The deck of our robot is a 2 mm aluminium pan, 1,000 mm wide, with a skirt hanging 50 mm below its top. It needs a cross member under its rear end, to take two mast guys and an emergency-stop station.

Datum: the member's middle, x along it. The pan's inner corner radius begins 4.5 mm in from each outer side. Two lengthwise aluminium rails, 40 mm square, meet the member's front face at x ±265 and carry it. Nothing should show below the skirt.

At x ±465 an M8 eye bolt passes vertically through. Its guy pulls with up to 500 N, 50° above the horizontal, inward and forward in about equal parts. The stop station needs M6 threads from above at x 224 and 392, and people will hit it hard. Outdoors; 20 a year.

Guy pull beyond the rails governs. Each eye hangs 180 mm outside a rail's outer face. The vertical pull of 380 N gives 68 N m there, and the forward pull of about 230 N gives 41 N m. A 40 × 40 × 2 mm tube has a section modulus of 3,670 mm³, so the corner stress is about 30 MPa. That is acceptable beside a weld in 6063-T6, and the deck, stitched to the tube, helps.

At 40 mm the tube matches the rails and stays hidden behind the skirt. I saw it to 986 mm, which clears the pan's corner radii.

The eye bolts pass through 9 mm holes only 28 mm from the tube's open ends, so a spacer against crushing can be slid in from there. This must be done before the tube is welded in, because the skirt then leaves only 5 mm beyond each end. Epoxy that bears the coating oven keeps the spacer in line with the holes until the bolt goes in. Two 9 mm holes in the top wall take M6 rivet nuts, because 2 mm is too thin to tap. The tube is welded in and coated with the deck.

The model, in FreeCAD:

```python
"""Rear bar."""

import FreeCAD as App
import Part
from FreeCAD import Vector

CLEAR = {3: 3.4, 4: 4.5, 5: 5.5, 6: 6.6, 8: 9, 10: 11, 12: 12.5, 16: 16.5}
RIVET_NUTS = {6: (9, 12), 8: (11, 15)}  # hole, length
DECK_W = 1000
TUBE, TUBE_WALL = 40, 2
END_BAR_L = DECK_W - 14
EYE_X = 465
STOP_X = 308
STOP_LUG = 84


def box_tube(w, h, wall, length):
    outer = Part.makeBox(length, w, h, Vector(-length / 2, -w / 2, -h / 2))
    inner = Part.makeBox(length, w - 2 * wall, h - 2 * wall, Vector(-length / 2, wall - w / 2, wall - h / 2))
    return outer.cut(inner)


def both_sides(points):
    return [(s * x, y) for s in (-1, 1) for x, y in points]


STOP_SCREWS_X = (STOP_X - STOP_LUG, STOP_X + STOP_LUG)


def frame_tube(length, wall, through=(), above=(), below=(), nut=6):
    """A deck tube along x. through: bolt holes (x, size); above, below: rivet nuts."""
    tube = box_tube(TUBE, TUBE, wall, length)
    for x, d in through:
        tube = tube.cut(Part.makeCylinder(d / 2, 2 * TUBE, Vector(x, 0, -TUBE)))
    for row, way in ((above, 1), (below, -1)):
        for x in row:
            tube = tube.cut(Part.makeCylinder(RIVET_NUTS[nut][0] / 2, TUBE, Vector(x, 0, 0), Vector(0, 0, way)))
    return tube


result = frame_tube(length=END_BAR_L, wall=TUBE_WALL, through=both_sides([(EYE_X, CLEAR[8])]), above=STOP_SCREWS_X)
Part.show(result)
```
